A robot's forearm lengthens by 100 mm on three 16 mm rods, and each rod needs a fixed guide that stands on a root plate and holds two ball bushings, 28 mm outside and 37 mm long. From the seat in that plate, a 34.2 mm recess with three M4 screws on a 28 mm circle, the bushings lie at 141.5 to 178.5 and 190.5 to 227.5 mm, with a stop ring 28 mm across and 2.5 mm thick just before the first; a 21 mm washer on the rod's end travels from 39 mm up to that ring and stops the stroke there. When the forearm is drawn back, the plate that carries the rods' far ends lands on the guides, 228 mm from the seat. Air muscles leave a free space 36 mm across round each guide, plugging in bends it with up to 50 N m near its root, weight out here costs the shoulder torque, and 180 a year are wanted.

What counts here is stiffness for little weight, so the sleeve starts as drawn 6061 tube and is turned down where it can be. Only the foot keeps the full 34 mm, because its 6 mm wall has to hold three M4 threads.

Beyond the foot it tapers to 27 mm over a 22 mm bore, which lets the washer pass. That waist has a section modulus of 1,080 mm³, so 50 N m gives 46 MPa, well inside what 6061-T6 bears. The head grows to 32 mm and leaves 2 mm round the bushings.

The bushings are bonded in a bore 0.05 mm over their size. The step from 22 to 28 mm locates the stop ring, and the ring rests on the first bushing's steel shell, so the end stop loads metal and not the bushing's wiper. Both seats are bored from the same end, which keeps them in line.

CAD program (build123d, mm):

```python
"""Guide sleeve."""

import math
from collections import namedtuple
from functools import cache
from build123d import *

BOND_LINE = 0.1
ROOT_AT = 148
ROOT_T = 12
END_AT = 385
SLEEVE_D = 34
SLEEVE_BORE = 22
SLEEVE_CIRCLE = 28
SEAT_DEPTH = 3
SLEEVE_FOOT, SLEEVE_TAPER, SLEEVE_WAIST, SLEEVE_HEAD = 20, 8, 27, 32  # lengths and diameters
BUSHING = (16, 28, 37)
BUSHING_PITCH = 49
STOP_RING, BUSHING_SINK = (17, 28, 2.5), 0.5  # the stop washer lands on this ring, which bears on the bushing's steel shell and spares its wiper
METRIC = {3: (0.5, 3.4, 6.5, 5.5), 4: (0.7, 4.5, 8, 7), 5: (0.8, 5.5, 9.5, 8.5), 6: (1, 6.6, 11, 10), 8: (1.25, 9, 14.5, 13),
          10: (1.5, 11, 17.5, 16), 12: (1, 12.5, 20, 18), 16: (1.5, 16.5, 26, 24)}  # the last two are fine threads
UP = (0, 0, 1)
DOWN = (0, 0, -1)
HANGING = (Align.CENTER, Align.CENTER, Align.MAX)


def spot(x, y, z, out=UP):
    return Plane((x, y, z), z_dir=out).location


def polar(radius, angle):
    return radius * math.cos(math.radians(angle)), radius * math.sin(math.radians(angle))


def bolt_circle(circle, count, z, out=UP, start=0):
    return [spot(*polar(circle / 2, start + 360 * k / count), z, out) for k in range(count)]


Hole = namedtuple("Hole", "spot d depth kind")
HOLES = []  # the hole table that the programs are written from


def drill(spots, d, depth, kind="drill"):
    HOLES.extend(Hole(s, d, depth, kind) for s in spots)
    with Locations(*spots):
        Cylinder(d / 2, depth, align=HANGING, mode=Mode.SUBTRACT)


def tap(spots, m, depth, blind=True):
    drill(spots, m, depth, "tap")
    if blind:
        drill(spots, m - METRIC[m][0], depth + 2.5 * METRIC[m][0], "pilot")


def turn(points, edge=0.5, mode=Mode.ADD):
    """Revolves an outline of (diameter, z) about Z; its square outside corners get a lead-in chamfer."""
    corners = [Vector(d / 2, z) for d, z in points]
    sense = sum(a.cross(b).Z for a, b in zip(corners, corners[1:] + corners[:1]))
    outline = []
    for before, here, after in zip(corners[-1:] + corners, corners, corners[1:] + corners[:1]):
        a, b = here - before, after - here
        square = a.normalized().cross(b.normalized()).Z * math.copysign(1, sense) > 0.95
        cut = edge if square and here.X > 0 and min(a.length, b.length) > 2.5 * edge else 0
        outline += [here - a.normalized() * cut, here + b.normalized() * cut] if cut else [here]
    with BuildSketch(Plane.XZ) as section:
        Polygon(*(outline if sense > 0 else outline[::-1]), align=None)
    revolve(section.sketch, Axis.Z, mode=mode)


ROOT_FACE = ROOT_AT + ROOT_T
BUSHING_AT = END_AT - BUSHING_SINK - BUSHING[2] - BUSHING_PITCH
STOP_RING_AT = BUSHING_AT - STOP_RING[2]
SLEEVE_ROOT = ROOT_FACE - SEAT_DEPTH
SLEEVE_ROWS = [(SLEEVE_D, SLEEVE_ROOT + SLEEVE_FOOT), (SLEEVE_WAIST, SLEEVE_ROOT + SLEEVE_FOOT + SLEEVE_TAPER), (SLEEVE_WAIST, STOP_RING_AT - 3 - SLEEVE_TAPER), (SLEEVE_HEAD, STOP_RING_AT - 3), (SLEEVE_HEAD, END_AT)]


def sleeve_screws(z):
    return bolt_circle(SLEEVE_CIRCLE, 3, z, DOWN, 60)


@cache
def make_guide_sleeve():
    """Full size only at its tapped foot; it is turned down to save weight. Z is 157 on its seat in the root plate, and runs toward the bushings."""
    with BuildPart() as sleeve:
        turn([(SLEEVE_BORE, SLEEVE_ROOT), (SLEEVE_D, SLEEVE_ROOT), *SLEEVE_ROWS, (BUSHING[1] + BOND_LINE / 2, END_AT), (BUSHING[1] + BOND_LINE / 2, STOP_RING_AT), (SLEEVE_BORE, STOP_RING_AT)])
        tap(sleeve_screws(SLEEVE_ROOT), 4, 9)
    return sleeve.part


result = make_guide_sleeve()
```
